Laboratory staff clean and recalibrate a pipette with this one hand tool. One goes with each pipette, 50,000 a year. It has three jobs:

- Unscrew the cone: a hexagon 11 mm across flats, from 1 mm below the handle's mouth upward. The mouth is 22 mm wide. The cone below the hexagon is up to 9 mm across.
- Turn the calibration nut with 500 N mm: two opposite arc pockets, 7.3 to 9.4 mm from the axis, with floors 8 to 10.5 mm below the handle's highest rim nearby, as the nut is set. The cover on the handle's hook, 22 mm from the axis, rises 11.1 to 13.6 mm above these floors, and the arm swings over it. A stem up to 11.8 mm across stands in the middle, under a button that stays on, 18 mm above the handle, so the tool must come in from the side.
- Free the sleeve's latch: from below, up a notch that narrows to 2.4 mm wide at 18.5 mm. There a ramp leaves a gap of 0.45 mm, and the latch must be pushed 0.8 mm aside.

All three jobs fit on one flat acetal moulding: an arm 10 mm wide and 2.4 mm thick, with a ring at one end and a fork and tooth at the other.

The ring is 16.5 mm across and 6.5 mm high, so it stands 4 mm proud of the arm, enters the mouth and grips about 5 mm of hexagon. Its hole is 11.3 mm across flats and goes right through, since the cone must pass.

The fork's slot is 12.4 mm wide, to slip round the stem. Two prongs, 14 mm long, reach the pocket floors with the arm still above the rim and, where it swings over the hook, above the cover: with the nut at its lowest it clears this by 14 - 13.6 = 0.4 mm. Prongs of 12 mm would clear the rim, but the arm would land on the cover 13.6 - 12 = 1.6 mm too soon, and they would hold in only 1.1 mm of the pockets' 2.7 mm depth. With the plate the prongs are 16.4 mm high, so they slide in from the side under the button with 18 - 16.4 = 1.6 mm to spare. Each carries 500 / (2 × 8.35) = 30 N. A half collar 6 mm high joins them round the closed side of the slot and stiffens the far prong.

The tooth is 19 mm long and 2.2 mm wide. Freeing the latch needs 0.45 + 0.8 = 1.25 mm of thickness; it has 1.6 mm, with a 0.3 mm chamfer to start it on the ramp.

CAD program (CadQuery, mm):

```python
"""Service key.

The origin is on the ring's axis, in the arm's flat face. The key is drawn as it
goes up onto the cone; for the calibration nut it is turned over, prongs down.
"""

import math

import cadquery as cq

draft = 0.5
hex_af = 11
nut_bore = 11.9
nut_boss_r, nut_rim_r = 7.3, 9.4
latch_w = 2.4
key_w, key_t, ring_d, ring_h = 10, 2.4, 16.5, 6.5
fork_x, fork_d, fork_slot, fork_collar_h, prong_h = 75, 22, nut_bore + 0.5, 6, 14
tooth_len, tooth_t, tooth_lead = 19, 1.6, 0.3

prong_r = (nut_boss_r + 0.25, nut_rim_r - 0.25)

plan = (
    cq.Workplane()
    .box(fork_x, key_w, key_t, centered=(False, True, False))
    .union(cq.Workplane().circle(ring_d / 2).extrude(key_t))
    .union(cq.Workplane().moveTo(fork_x, 0).circle(fork_d / 2).extrude(key_t))
    .edges("|Z")
    .filter(lambda e: abs(abs(e.Center().y) - key_w / 2) < 0.01)
    .fillet(10)
)
# the fork goes round the plunger's stem
stem_slot = (
    cq.Workplane(origin=(fork_x, -fork_d / 2, 0))
    .slot2D(fork_d + fork_slot, fork_slot, 90)
    .extrude(key_t)
)
plan = plan.cut(stem_slot).edges("|Z").edges("<Y").fillet(0.8)

ring = (
    cq.Workplane("XZ")
    .polyline([(0, key_t), (ring_d / 2, key_t), (ring_d / 2 - 0.1, ring_h), (0, ring_h)])
    .close()
    .revolve(360, (0, 0, 0), (0, 1, 0))
    .edges(">Z")
    .fillet(0.5)
)

# the hexagon widens downwards by the draft
hex_r = hex_af / 2 + 0.15
hex_r_low = hex_r + ring_h * math.tan(math.radians(draft))
corner = math.cos(math.radians(30))
hexagon = (
    cq.Workplane()
    .polygon(6, 2 * hex_r_low / corner)
    .workplane(offset=ring_h)
    .polygon(6, 2 * hex_r / corner)
    .loft(ruled=True)
)

# two prongs, which enter the nut's pockets and keep the arm above the hook's cover
prong_plan = (
    cq.Sketch()
    .circle(prong_r[1])
    .circle(prong_r[0], mode="s")
    .rect(fork_d, 7, mode="i")
    .clean()
)
prongs = (
    cq.Workplane(origin=(fork_x, 0, key_t))
    .placeSketch(prong_plan)
    .extrude(prong_h, taper=draft)
)

# half collar, which carries the far prong's force round the stem
collar_plan = (
    cq.Sketch()
    .circle(prong_r[1])
    .circle(fork_slot / 2, mode="s")
    .push([(0, fork_d / 2)])
    .rect(fork_d, fork_d, mode="i")
    .reset()
    .clean()
)
collar = (
    cq.Workplane(origin=(fork_x, 0, key_t))
    .placeSketch(collar_plan)
    .extrude(fork_collar_h, taper=draft)
)

tooth = (
    cq.Workplane(origin=(fork_x + fork_d / 2 - 1, 0, 0))
    .box(tooth_len + 1, latch_w - 0.2, tooth_t, centered=(False, True, False))
    .edges(">X")
    .edges("<Z")
    .chamfer(tooth_lead)  # leads it onto the latch's ramp
)

result = plan.union(ring).cut(hexagon).union(prongs).union(collar).union(tooth)
```
